A loaded rack of up to 2,000 kg rests on the flat aluminium deck of a lifting robot, and must neither slip nor scratch it when the robot brakes at 1.2 m/s² on a 5 % ramp. This covering takes the deck's middle section, from 300 mm on one side of its centre to 300 on the other, where other coverings adjoin; the deck is 732 mm wide. A round metal cover, 244 mm across in a 245 mm recess at the centre, must stay visible and removable. The halls are dusty, and oil gets on the racks' feet and frames. One per robot, so 200 a year.

Braking on the ramp asks for a friction of 1.2 / 9.81 + 0.05 = 0.17, which clean rubber gives easily; oily frames are to be tested. I take NBR because it stands oil. It is 5 mm thick, so the rack rests on rubber and never on the metal cover, which lies flush with the deck.

Pressure is low even if the whole rack stands on this section. A rack bears on its frame, not on the full sheet: on two rails 40 mm wide across the deck, say, 19,600 N over 2 x 40 x 729 mm² is 0.34 MPa. Rubber with a modulus of about 5 MPa gives 7 % under that, or 0.3 mm of its 5, so the rack still stays clear of the metal cover.

The shape is a plain sheet, 598 x 729 mm with a 245 mm hole, so a steel-rule die cuts it in one stroke. It stays 1 mm back from each seam and 1.5 mm inside the deck's long edges, where a passing rack would otherwise catch it and peel it off.

CAD program (CadQuery, mm):

```python
"""Middle pad."""

import cadquery as cq

DECK_W = 732
PAD_T, PAD_SEAM, PAD_GAP, PAD_INSET = 5, 300, 2, 1.5
WINDOW_D = 244
WINDOW_SEAT = WINDOW_D + 1
x0 = -PAD_SEAM
x1 = PAD_SEAM

rubber = (
    cq.Workplane("XY")
    .rect(x1 - x0 - PAD_GAP, DECK_W - 2 * PAD_INSET)
    .circle(WINDOW_SEAT / 2)
    .extrude(PAD_T)
)

result = rubber
```
